Elbow pins in a trailer jack need something on each end to keep the arms and their spacer rings from walking off.

- The pin's body is 26 mm in diameter and ends in a flat shoulder.
- From the shoulder stands a 16 mm spigot, 3.5 mm long, with a groove 14.5 mm in diameter and 2 mm wide at its root.
- The ring to be retained has a 26.4 mm bore and a 29 mm outside diameter.
- Only side play and handling push on the cap; the jack's load doesn't.
- It is fitted once, on the bench, and never removed.
- It sits in the open, in spray and salt.
- Four go into each jack, 400,000 a year.

With 400,000 a year and no need to take it off, the cheapest fastening is the cap's own metal. It is a headed and pierced ring in soft C10C steel, zinc plated. The blank has a low boss round its bore. On the pin the boss is struck flat, and its metal flows into the groove. Once fitted, the bore is 14.5 mm over the first 2 mm and 16 mm beyond, so a lip 0.75 mm deep all round holds the cap.

The outside is 28 mm, which overlaps the ring's bore by 0.8 mm a side and stays within the ring's own edge. At 3.5 mm thick it finishes flush with the spigot. The outer edge has a 2 mm radius, since hands and mud meet it.

The part in CadQuery (millimetres):

```python
"""Cap."""

import cadquery as cq

CAP_D, CAP_H = 28, 3.5
SPIGOT_D, GROOVE_D, GROOVE_L = 16, 14.5, 2  # each cap is staked into a groove round a spigot of its trunnion

cap = (
    cq.Workplane("XY")
    .circle(CAP_D / 2)
    .extrude(CAP_H)
    .edges("<Z")
    .fillet(0.5)
    .edges(">Z")
    .fillet(2)
    .faces(">Z")
    .workplane(origin=(0, 0, CAP_H))
    .cboreHole(GROOVE_D, SPIGOT_D, CAP_H - GROOVE_L)
)

result = cap
```
